Rear body of a panel-mounted motor drive; it carries everything else and guides the cooling air. 30,000 a year. Datum: centre of rear face, x right, y up, z forward, mm.
- Panel: M4 screws at 113×174, driven from the front.
- Heat sink 75×120×55: centre (19,−6), front face z 68, M3 threads ±33.1,±52 from centre. A 63×57 module and 22-wide earth strap (x 35.6, y −57 to −40) bolt to it. The strap rises to z 80 and runs on down to y −86; earth lugs reach its two M4 terminals at y −80 over the bottom wall.
- Capacitors Ø30, z 20–80, at (−37.5,−22), (−37.5,15).
- Power board: z 80, screws (±52,73), (−52,−46).
- Fan 60×60×25: holes 50 square, inlet y 60, axis z 37.5, removed upwards. Cover 81.8×60.4 seats at y 87, catches x ±35, y 75; its foam pads press on the fan.
- Front shell 123×184: seam z 78, catches x ±37, z 80.5, screws (±52,−68), z 80.2.
- Rear plate 2 thick: barbs x ±43, z 3, both ends.
- Insulating film 0.25 thick: glued on the collars at z 74.5, closes round the capacitors.
- Rating label 72.5×38: right side, centre y 21, z 31.
- Dusty air stays off the boards; no 12.5 probe enters.

Dusty air and clean boards have to share one body, so I put a wall between them: a 2.5 mm partition at z 68. Air enters behind it through 26 slots, 4 wide, in the bottom wall and leaves through the fan well. The sink closes the module's window from behind, and collars 4 high surround that window and the capacitor holes. Three openings would still let dust through from the fan well to the boards: the hole for the fan's lead, 9×7 at (35,65), and two windows for the fan cover's catches, 8×4 at (±35,73). So a 12×8 patch of flame-retardant adhesive film goes over the front of each window before the power board is fitted; it laps the window by 2 all round and lies 2 clear of the catch. A plug of flame-retardant closed-cell foam, 10×8 and 5 long, is slit to its middle and closes round the lead. It is pressed into the hole from the well, flush with the well's side, before the fan goes in.

Injection moulding in flame-retardant PC-ABS forms duct, bosses and spring hooks in one piece, which 30,000 a year justifies. The core makes the duct; slides make the well, inlets, hook windows and, on the right, the label seats.

A 10.5 mm rebate down each corner lets a screwdriver reach the panel screws, which bear on ears 7.5 thick. Four pegs of 3.8 locate the fan and the cover's foam pads hold it down, so it needs no screws and lifts straight out. The well is wider than the fan and leaves about 10 mm at each side, where its plug can lie. Two hooks at the top and two screw bosses at the bottom hold the front shell.

The part in CadQuery (millimetres):

```python
"""Base."""

from math import radians, tan
import cadquery as cq

WIDTH, HEIGHT = 123, 184  # at the seam of base and shell; the draft adds to both
REBATE, CORNER_R, REBATE_R = 10.5, 3.5, 4  # corner rebates let a screwdriver reach the ears
WALL, RIB, DRAFT = 2.5, 1.6, 0.5
SLOPE = tan(radians(DRAFT))
SKIN, LIP, LIP_H, PLAY = 1.15, 1.2, 2, 0.2  # lap joints
NOSE = 3
SLACK = 0.2
HOOK_GAP = 2
CATCH_W = 5
BASE_Z = 78
EAR_T, EAR_HOLE, EAR_PITCH = 7.5, 5, (113, 174)  # for four ISO 7045 M4 panel screws
BACK_T, PARTITION_Z, COLLAR_Z = 2, 68, 74.5
FLOOR_Z = PARTITION_Z + WALL
BACK_HOOK_X = 43
BACK_HOOK_W = 7
BACK_CATCH_Z = 3
BASE_HOOK_X, BASE_HOOK_W, BASE_CATCH_Z = 37, 9, 80.5
INLET, INLET_PITCH, INLET_COUNT, INLET_Z = (4, 25), (7, 29), (13, 2), 37
LABEL_SEAT = (78, 41)
LABEL_X = 61.3
LABEL_Z = 31
CODE_SEAT, CODE_Z, SEAT_Y = (57, 12), 64, 22
BOSS_D = 6.4
PILOT_D = 2.3
SHELL_SCREWS = [(-52, -68), (52, -68)]
SHELL_LUG_Z = BASE_Z + LIP_H + PLAY
FAN_T = 25
FAN_BORE = 57
FAN_HOLES = 50
FAN_Y = 60
FAN_Z = 37.5
WELL, WELL_WALL, WELL_LEDGE = (82, 60.6), 2.1, 1.2  # a bay beside the fan takes its plug
FAN_CATCH, FAN_HOOK_X, FAN_HOOK_W = 12, 35, 7
FAN_GAP = 2
GRILLE_Y = FAN_Y + FAN_T + FAN_GAP
GRILLE_T = 2
LEAD_HOLE, LEAD_AT = (9, 7), (35, 65)
MODULE_H = 12
MODULE_AT = (19, -6)
MODULE_PITCH = 53
MODULE_WINDOW = (65, 59)
SINK_L = 120
FIN_ROOT = 2
FINS = 12
FIN_PITCH = MODULE_PITCH / 8  # every tapped hole comes out between two fins
SINK_W = (FINS - 1) * FIN_PITCH + FIN_ROOT
SINK_SCREWS = [(MODULE_AT[0] + i * FIN_PITCH, MODULE_AT[1] + y) for i in (-5, 5) for y in (-52, 52)]
CAP_HOLE = 31.5
CAPS = [(-37.5, -22), (-37.5, 15)]
POWER_Z = PARTITION_Z + MODULE_H
POWER_SCREWS, POWER_POSTS = [(-52, 73), (52, 73), (-52, -46)], [(-43, -72), (-5, -72)]
EARTH_X = MODULE_AT[0] + 2.5 * FIN_PITCH
EARTH_W = 22
EARTH_START = -40
EARTH_RISER = -56


def skin(z):
    """Inset of the drafted outer face of base and shell at depth z."""
    return -abs(z - BASE_Z) * SLOPE


def pad(sketch, z0, z1, draft=DRAFT, plane="XY"):
    """Extrudes a sketch from z0 to z1 over a plane, narrowing by the draft."""
    return cq.Workplane(plane).workplane(offset=z0).placeSketch(sketch).extrude(z1 - z0, taper=draft)


def rects(size, *places, r=0, grow=0):
    """Sketch of like rectangles."""
    w, h = (s + 2 * grow for s in size)
    sketch = cq.Sketch().push(places or [(0, 0)]).rect(w, h).reset()
    return sketch.vertices().fillet(r + grow).reset() if r else sketch


def band(width, y0, y1, x=0):
    return rects((width, y1 - y0), (x, (y0 + y1) / 2))


def discs(d, *places):
    """Sketch of like circles."""
    return cq.Sketch().push(places or [(0, 0)]).circle(d / 2).reset()


def outline(inset):
    """Section of the housing: a rectangle with a rebate at each corner."""
    w, h = WIDTH - 2 * inset, HEIGHT - 2 * inset
    x, y = w / 2 - REBATE + 1, h / 2 - REBATE + 1
    return (
        cq.Sketch()
        .rect(w, h)
        .rarray(w - REBATE, h - REBATE, 2, 2)
        .rect(REBATE, REBATE, mode="s")
        .reset()
        .vertices(">X or <X or >Y or <Y")
        .fillet(CORNER_R - inset)
        .reset()
        .vertices(cq.selectors.BoxSelector((-x, -y, -1), (x, y, 1)))
        .fillet(REBATE_R + inset)
        .reset()
    )


TOP = cq.Plane((0, 0, 0), (1, 0, 0), (0, 1, 0))  # looks down on the fan: u = x, v = -z


def eye_hook(reach, width, thick=LIP):
    """A spring arm along z behind x = 0, whose eye drops over a catch that ends at z = reach."""
    arm = pad(rects((thick, width), (-thick / 2, 0)), 0, reach + NOSE)
    arm = arm.edges(">Z").edges(">X").chamfer(0.4)
    return arm.cut(pad(band(CATCH_W + 2 * PLAY, reach - WALL, reach + SLACK), 0, -thick, 0, "YZ"))


def at_hooks(x, width, y0=HEIGHT / 2 - 3, y1=HEIGHT / 2 + 1):
    """Sketch of two patches of the top wall, one at each hook."""
    return rects((width, y1 - y0), *[(i * x, (y0 + y1) / 2) for i in (-1, 1)])


def base_top_cuts():
    """The fan well with its sloping mouth, the ledges for its cover, its air opening and four locating pegs."""
    mouth, middle = GRILLE_Y + GRILLE_T, (0, -FAN_Z)
    pegs = [(i * FAN_HOLES / 2, -FAN_Z + j * FAN_HOLES / 2) for i in (-1, 1) for j in (-1, 1)]
    return (
        pad(rects((2 * FAN_HOOK_X, WELL[1]), middle, grow=PLAY + 5), mouth + 5, mouth, 45, TOP)
        .union(pad(rects(WELL, middle, grow=PLAY), mouth + 5, GRILLE_Y, plane=TOP))
        .union(pad(rects((WELL[0] - 2 * WELL_LEDGE, WELL[1]), middle, grow=PLAY), mouth + 5, FAN_Y, plane=TOP))
        .union(pad(discs(FAN_BORE, middle), FAN_Y, FAN_Y - 4, plane=TOP))
        .cut(pad(discs(3.8, *pegs), FAN_Y, FAN_Y + 3, 3, TOP))
    )


def base_inlets():
    places = [
        ((i - (INLET_COUNT[0] - 1) / 2) * INLET_PITCH[0], INLET_Z + (j - (INLET_COUNT[1] - 1) / 2) * INLET_PITCH[1])
        for i in range(INLET_COUNT[0])
        for j in range(INLET_COUNT[1])
    ]
    return pad(rects(INLET, *places, r=1.5), HEIGHT / 2 + 2, HEIGHT / 2 - 3, 1, "XZ")


rear = skin(0)
fan_catches = rects((FAN_HOOK_W + 1, NOSE + 1), *[(i * FAN_HOOK_X, GRILLE_Y - FAN_CATCH - (NOSE + 1) / 2) for i in (-1, 1)])

body = pad(outline(rear), 0, BASE_Z)
body = body.union(pad(rects((WIDTH, HEIGHT), r=CORNER_R, grow=-rear), 0, EAR_T))
ears = [(i * EAR_PITCH[0] / 2, j * EAR_PITCH[1] / 2) for i in (-1, 1) for j in (-1, 1)]
body = body.cut(pad(discs(EAR_HOLE, *ears), 0, EAR_T, 0))

# Air duct behind the partition, with the seat of the back plate
spread = PARTITION_Z * SLOPE  # the walls of the fan well thicken towards the partition
well = pad(
    band(WELL[0] + 2 * (WELL_WALL + spread), FAN_Y - WELL_WALL - spread, HEIGHT),
    PARTITION_Z,
    FAN_Z - WELL[1] / 2 - WELL_WALL,
)
body = (
    body.cut(pad(outline(rear + WALL), 0, PARTITION_Z).cut(well))
    .cut(pad(outline(rear + SKIN), 0, BACK_T))
    .cut(
        pad(
            at_hooks(BACK_HOOK_X, BACK_HOOK_W + 1, GRILLE_Y, HEIGHT / 2 - rear - WALL - 0.1),
            0,
            BACK_CATCH_Z + NOSE + 0.1,
        )
    )
)

# Two corner ribs locate the heat sink
rib_l = 8 + 2 * PLAY + RIB
rib_places = [
    (MODULE_AT[0] - SINK_W / 2 + 8 - rib_l / 2, MODULE_AT[1] + i * (SINK_L / 2 - 8 + rib_l / 2)) for i in (-1, 1)
]
sink = pad(rects((SINK_W, SINK_L), MODULE_AT, grow=2 * PLAY + 4 * SLOPE), PARTITION_Z - 4, PARTITION_Z)
body = body.union(pad(rects((rib_l, rib_l), *rib_places), PARTITION_Z, PARTITION_Z - 4).cut(sink))

# Lip, two spring hooks and two screw bosses for the front shell; the lip leaves room for catches and earth lugs
body = (
    body.union(pad(outline(WALL - LIP), BASE_Z, BASE_Z + LIP_H))
    .cut(pad(outline(WALL - LIP_H * SLOPE), BASE_Z + LIP_H, FLOOR_Z))
    .cut(pad(at_hooks(BASE_HOOK_X, BASE_HOOK_W + 5), BASE_Z + LIP_H, BASE_Z))
    .cut(pad(rects((EARTH_W - 1, 6), (EARTH_X, -HEIGHT / 2)), BASE_Z + LIP_H, BASE_Z))
)
hook = eye_hook(BASE_CATCH_Z - FLOOR_Z, BASE_HOOK_W).rotate((0, 0, 0), (0, 0, 1), 90)
for i in (-1, 1):
    body = body.union(hook.translate((i * BASE_HOOK_X, HEIGHT / 2 - WALL - HOOK_GAP, FLOOR_Z)))
body = body.union(pad(discs(BOSS_D, *SHELL_SCREWS), FLOOR_Z, SHELL_LUG_Z))
body = body.cut(pad(discs(PILOT_D, *SHELL_SCREWS), SHELL_LUG_Z, FLOOR_Z, 0))

# Collars, bosses and openings of the partition
body = (
    body.union(pad(rects(MODULE_WINDOW, MODULE_AT, r=2, grow=RIB), FLOOR_Z, COLLAR_Z))
    .union(pad(discs(CAP_HOLE + 2 * RIB, *CAPS), FLOOR_Z, COLLAR_Z))
    .union(pad(discs(BOSS_D, *POWER_SCREWS), FLOOR_Z, POWER_Z))
    .union(pad(discs(3, *POWER_POSTS), FLOOR_Z, POWER_Z))
    .cut(pad(discs(PILOT_D, *POWER_SCREWS), POWER_Z, FLOOR_Z, 0))
    .cut(pad(rects(MODULE_WINDOW, MODULE_AT, r=2), COLLAR_Z, PARTITION_Z))
    .cut(pad(discs(CAP_HOLE, *CAPS), COLLAR_Z, PARTITION_Z))
    .cut(pad(band(EARTH_W + 1, EARTH_RISER - 2, EARTH_START + 0.5, x=EARTH_X), FLOOR_Z, PARTITION_Z))
    .cut(pad(discs(3.4, *SINK_SCREWS), FLOOR_Z, PARTITION_Z - 1))
    .cut(pad(rects(LEAD_HOLE, LEAD_AT, r=1.5), FLOOR_Z, PARTITION_Z - 1))  # a foam plug closes it round the lead
    .cut(pad(fan_catches, FLOOR_Z, PARTITION_Z - 1))  # a patch of film covers the front of each
    .cut(pad(fan_catches, 0, FAN_Z - WELL[1] / 2 + 1))
)

# Fan well, air inlets, hook windows and label seats
body = body.cut(base_top_cuts()).cut(base_inlets())
noses = rects((BACK_HOOK_W, NOSE), *[(i * BACK_HOOK_X, -BACK_CATCH_Z - NOSE / 2) for i in (-1, 1)])
for end in (-1, 1):
    body = body.cut(pad(noses, end * (HEIGHT / 2 + 2), end * (HEIGHT / 2 - 3), 0, TOP))
for seat, z in ((LABEL_SEAT, LABEL_Z), (CODE_SEAT, CODE_Z)):
    body = body.cut(pad(rects(seat, (SEAT_Y, z), r=1.5), WIDTH / 2 + 1, LABEL_X, plane="YZ"))

result = body
```
